A welding robot hangs upside down from a vertical steel ram. This part is the ram's foot, to which the robot is screwed.

All positions are from the ram's axis.
- Ram: square tube, 200 mm outside, 8 mm wall, welded on above.
- Robot base: 340 mm square, with holes for M16 screws at x and y = ±140 mm, put in from below. It has two 10 mm dowel seats at x = 150, y = ±85 mm.
- The robot's leads rise through the joint into the ram, within 80 mm of the axis.

The robot weighs about 200 kg. Its joints can put 3 kN m of tilting moment and 2 kN m of twist on the joint. A replacement robot must go on in the same position, and only one way round. One per machine, 40 machines a year.

The foot must spread the load from a 200 mm tube out to screws at ±140 mm, and give the robot a flat seat. It is a 340 mm square of S355, 24 mm thick, plasma-cut with 30 mm corner radii.

A tilt of 3 kN m across a diagonal puts 3 / (2 × 0.198) = 7.6 kN on one screw, or 8.1 kN with the robot's weight. From the tube's rounded corner to the screw is 63 mm. Over a strip twice as wide, the bending stress is about 42 MPa. The full 24 mm is tapped M16, so no nuts are needed above, where a spanner wouldn't reach easily.

Two reamed 10 mm holes take the dowels. They lie on one side only, so the robot fits just one way. If friction failed, the dowels, 170 mm apart, would hold the twist with 2 / 0.17 = 11.8 kN each, or 150 MPa.

The middle bore is 170 mm, 5 mm clear of the leads all round. The seat is milled and ground after welding and stress relief, then drilled, because welding warps the plate.

CAD program (FreeCAD, mm):

```python
"""Ram flange."""

import FreeCAD as App
import Part
from FreeCAD import Vector

RAM_FLANGE = 340
RAM_FLANGE_T = 24
RAM_BORE = 170
BASE_BOLTS, BASE_DOWELS = [(x, y) for x in (-140, 140) for y in (-140, 140)], [(150, -85), (150, 85)]
UP = Vector(0, 0, 1)


def holes(spots, d, depth, top):
    """Holes that go from a face into the part that is being built."""
    return [Part.makeCylinder(d / 2, depth, Vector(x, y, top), -UP) for x, y in spots]


flange = Part.makeBox(RAM_FLANGE, RAM_FLANGE, RAM_FLANGE_T, Vector(-RAM_FLANGE / 2, -RAM_FLANGE / 2, 0))
corners = [e for e in flange.Edges if e.BoundBox.ZLength > RAM_FLANGE_T / 2]
flange = flange.makeFillet(30, corners)

top = RAM_FLANGE_T
flange = flange.cut(
    holes([(0, 0)], RAM_BORE, RAM_FLANGE_T, top)
    + holes(BASE_BOLTS, 16, RAM_FLANGE_T, top)
    + holes(BASE_DOWELS, 10, RAM_FLANGE_T, top)
)

result = flange
Part.show(result)
```
